This is the load-carrying body of a miniature guide carriage, between the machine table and two rows of balls. Heights are from the rail's foot, widths from its middle.

- Rail: 12 wide, 8 high.
- Balls: 2.381 mm, 13 loaded a side, centred 6.25 out and 5.5 up, with contact at 45° up and down. They return unloaded through the body, centred 10.75 out and 5.5 up.
- Table: face at 13 ±0.04, locating side at 13.5; four M3 screws on 20 × 20, 3.5 mm of full thread. Nothing below 3.
- End caps: their inner faces stand 31.8 apart. At each end, M2 screws at (±7.3, 10.2) reach 2.8 mm in, and pegs 1.68 over their ribs reach 1.2 mm in at (±10.6, 10.6).

Static load is 5.88 kN down, or 15 N m about any axis. Balls must enter the loaded zone smoothly. Yearly need: 200,000.

Balls need a very hard track, while the legs that they push apart need toughness. Case-hardening steel 20MnCr5 gives both. The inverted U is milled, drilled and tapped soft, hardened, then ground on lands, locating side and raceways.

The channel is 12.4 mm wide with its roof at 8.5 mm, clear of the rail. A 0.3 mm relief in the top leaves two lands to grind and a web of 4.2 mm. At 5.88 kN each leg is pushed out with 2940 N, and the web sees 2940 × 5.1 / 93.5 + 22 = 182 MPa.

Each raceway is a Gothic arch of 1.26 mm radius, 0.53 of the ball's diameter, so a ball can bear upward or downward. The last 2.5 mm at each end opens by 0.015 mm to ease balls in.

The return bores are 2.6 mm, for 0.22 mm of play. The M3 holes sit above them, so their floors are flat and leave 0.95 mm of steel. Bore and raceway mouths are chamfered against steps at the caps.

CAD program (CadQuery, mm):

```python
"""Block."""

from math import cos, radians, sin, tan
import cadquery as cq

BALL_D = 2.381  # 3/32 inch
BALL_X, BALL_Y = 6.25, 5.5  # centres of the loaded rows, in the rail's grooves
RACE_R, CONTACT = 0.53 * BALL_D, 45  # Gothic arch
CROWN, CROWN_L = 0.015, 2.5  # ground run-in at each end of a raceway
TURN_R, PASSAGE_D, MOUTH_D = 2.25, 2.6, 2.9  # steel and plastic are both chamfered where the passage crosses a joint
RETURN_X = BALL_X + 2 * TURN_R
BLOCK_W, BLOCK_L, TOP, BOTTOM, BLOCK_CHAMFER = 27, 31.8, 13, 3, 0.5
RELIEF_W, RELIEF_DEPTH = 12, 0.3
MARK_Y, MARK_W, MARK_DEPTH = 10, 1.1, 0.5  # groove on the reference side
CHANNEL_W, CHANNEL_TOP, CHANNEL_R = 12.4, 8.5, 1  # the raceways take in more than half of each ball
MOUNT_PITCH, MOUNT_D, MOUNT_LEAD, MOUNT_THREAD = 20, 3, 0.5, 3.5
END_THREAD, DRILL_POINT = 3.2, 140
TAP_RUN_OUT, TAP_ROOM = 2, 1.5  # pitches: the tap's lead past the full thread, and drilled hole under its tip
RACE_PROFILE = [(RACE_R, 0), (RACE_R, BLOCK_L / 2 - CROWN_L), (RACE_R + CROWN, BLOCK_L / 2)]
SCREW_X, SCREW_Y = 7.3, 10.2
SCREW_D = 2
SCREW_LEAD = 0.4
PEG_X = 10.6
PEG_Y = 10.6
PEG_HOLE = 1.6
PEG_DEPTH = 1.6
SCREWS = [(side * SCREW_X, SCREW_Y) for side in (-1, 1)]
PEGS = [(side * PEG_X, PEG_Y) for side in (-1, 1)]
RACES = [(side * BALL_X, BALL_Y) for side in (-1, 1)]
RETURNS = [(side * RETURN_X, BALL_Y) for side in (-1, 1)]


def arch_centre(side, flank):
    """Centre of the upper (1) or lower (-1) arc of a raceway."""
    shift = RACE_R - BALL_D / 2
    return side * (BALL_X - shift * cos(radians(CONTACT))), BALL_Y - flank * shift * sin(radians(CONTACT))


def raceway(side):
    """Half the length of a Gothic arch, which opens a little toward the block's end."""
    upper, lower = (
        cq.Workplane("XZ", origin=(*arch_centre(side, flank), 0))
        .polyline([(0, 0), *RACE_PROFILE, (0, BLOCK_L / 2)])
        .close()
        .revolve(360, (0, 0, 0), (0, 1, 0))
        for flank in (1, -1)
    )
    return upper.intersect(lower)


def tapped(thread, lead):
    """How deep tap and drill go for a length of full thread."""
    return thread + TAP_RUN_OUT * lead, thread + (TAP_RUN_OUT + TAP_ROOM) * lead


def point_length(d):
    return d / 2 / tan(radians(DRILL_POINT / 2))


def drilled(d, depth):
    """A blind hole that ends in the drill's point."""
    return (
        cq.Workplane("XZ")
        .polyline([(0, 0), (d / 2, 0), (d / 2, -depth), (0, -depth - point_length(d))])
        .close()
        .revolve(360, (0, 0, 0), (0, 1, 0))
        .val()
    )


mount_tapped, mount_drilled = tapped(MOUNT_THREAD, MOUNT_LEAD)
end_tapped, end_drilled = tapped(END_THREAD, SCREW_LEAD)

channel = cq.Workplane("XY").box(CHANNEL_W, 2 * CHANNEL_TOP, BLOCK_L).edges("|Z").fillet(CHANNEL_R)
relief = cq.Workplane("XY", origin=(0, TOP, 0)).box(RELIEF_W, 2 * RELIEF_DEPTH, BLOCK_L)
mark = cq.Workplane("XY", origin=(-BLOCK_W / 2, MARK_Y, 0)).box(2 * MARK_DEPTH, MARK_W, BLOCK_L)
block = (
    cq.Workplane("XY", origin=(0, BOTTOM, 0))
    .box(BLOCK_W, TOP - BOTTOM, BLOCK_L / 2, centered=(True, False, False))
    .edges("|Z")
    .chamfer(BLOCK_CHAMFER)
    .cut(channel)
    .cut(relief)
    .cut(mark)
    .cut(raceway(-1))
    .cut(raceway(1))
)

block = (
    block.copyWorkplane(cq.Workplane("ZX", origin=(0, TOP, 0)))
    .pushPoints([(MOUNT_PITCH / 2, side * MOUNT_PITCH / 2) for side in (-1, 1)])
    .cboreHole(MOUNT_D - MOUNT_LEAD, MOUNT_D, mount_tapped, mount_drilled)  # flat floors clear the return bores
)

race_mouth = cq.Solid.makeCone(MOUTH_D / 2, 0, MOUTH_D / 2, dir=cq.Vector(0, 0, -1))
screw_hole = drilled(SCREW_D - SCREW_LEAD, end_drilled)
peg_hole = drilled(PEG_HOLE, PEG_DEPTH)
block = (
    block.copyWorkplane(cq.Workplane("XY", origin=(0, 0, BLOCK_L / 2)))
    .pushPoints(RETURNS)
    .cskHole(PASSAGE_D, MOUTH_D, 90)
    .pushPoints(RACES)  # entry chamfers of the raceways
    .cutEach(lambda loc: race_mouth.moved(loc))
    .pushPoints(SCREWS)
    .hole(SCREW_D, end_tapped)
    .pushPoints(SCREWS)
    .cutEach(lambda loc: screw_hole.moved(loc))
    .pushPoints(PEGS)
    .cutEach(lambda loc: peg_hole.moved(loc))
)

result = block.mirror("XY", union=True)
```
